This shaft centres the rotor of a flooded underwater thruster and holds it against a thrust of 35 N in reverse at up to 3,800 rpm, while the 50 N ahead press the hub straight onto the flange of the bush beside it; propeller and magnets are both fixed to the rotor's hub, so no driving torque passes through it. From the hub's outer face, the hub's 5.00 mm bore is 6.3 mm deep, plastic bushes lie at 6.5 to 10.5 and 48.5 to 52.5 mm, with bores that close from 5.00 to about 4.98 mm when they are pressed in, and a 5 mm collar with an M3 set screw sits at 52.6 to 58.6 mm. Sea water fills the bearings. Six go into each vehicle, 6,000 a year.

With salt water as the only lubricant the shaft has to resist corrosion, so it is 316 stainless, turned from bar and passivated.

Two diameters do the work. The hub's end is knurled at 5.03 mm and pressed into the 5.00 mm bore; nothing else has to hold there, as only thrust passes. The rest is ground to 4.92 mm. In bushes of 4.98 mm that leaves 0.06 mm of play, room for a water film and for some swelling of the plastic. The ground finish spares the bushes, which are the part that wears.

The shaft is 59.6 mm long and ends 1 mm beyond the collar, with a 0.5 mm chamfer for threading it through the bushes. Under the set screw a flat is milled, 4 mm long and 0.46 mm deep. The screw's burr stays in the flat, so the shaft can still be drawn out through the bushes.

The model, in build123d:

```python
"""Rotor shaft. The hub's outer face lies at z = -35.5, and Z runs from there toward the collar."""

from build123d import *

BUSH_BORE = 5
ROTOR_TOP = -29.2
ROTOR_END = -35.5
COLLAR_Z = 17.1
COLLAR_H = 6


def outline(points, plane=Plane.XY):
    """A face bounded by lines and arcs, with its corners rounded."""
    ring = [*points, points[0]]
    with BuildSketch(plane) as sketch:
        with BuildLine():
            for k, (a, b) in enumerate(zip(ring, ring[1:])):
                if len(b) == 2:
                    ThreePointArc(a[:2], b, ring[k + 2][:2])
                elif len(a) == 3:
                    Line(a[:2], b[:2])
        make_face()
        for x, y, radius in (p for p in points if len(p) == 3 and p[2]):
            fillet(sketch.vertices().sort_by_distance((x, y, 0))[0], radius)
    return sketch.sketch


def sharp(points):
    return [(x, y, 0) for x, y in points]


def half_section(profile):
    return outline(sharp(profile), Plane.XZ)


SHAFT_FLAT, SHAFT_PRESS, SHAFT_PLAY = 2, 0.03, 0.08  # the pressed end is knurled

press, run, top = (BUSH_BORE + SHAFT_PRESS) / 2, (BUSH_BORE - SHAFT_PLAY) / 2, COLLAR_Z + COLLAR_H + 1
with BuildPart() as shaft:
    revolve(half_section([(0, ROTOR_END), (press, ROTOR_END), (press, ROTOR_TOP - 0.5), (run, ROTOR_TOP), (run, top - 0.5), (run - 0.5, top), (0, top)]), Axis.Z)
    with Locations((-SHAFT_FLAT - 1, 0, COLLAR_Z + COLLAR_H / 2)):
        Box(2, BUSH_BORE, 4, mode=Mode.SUBTRACT)

result = shaft.part
```
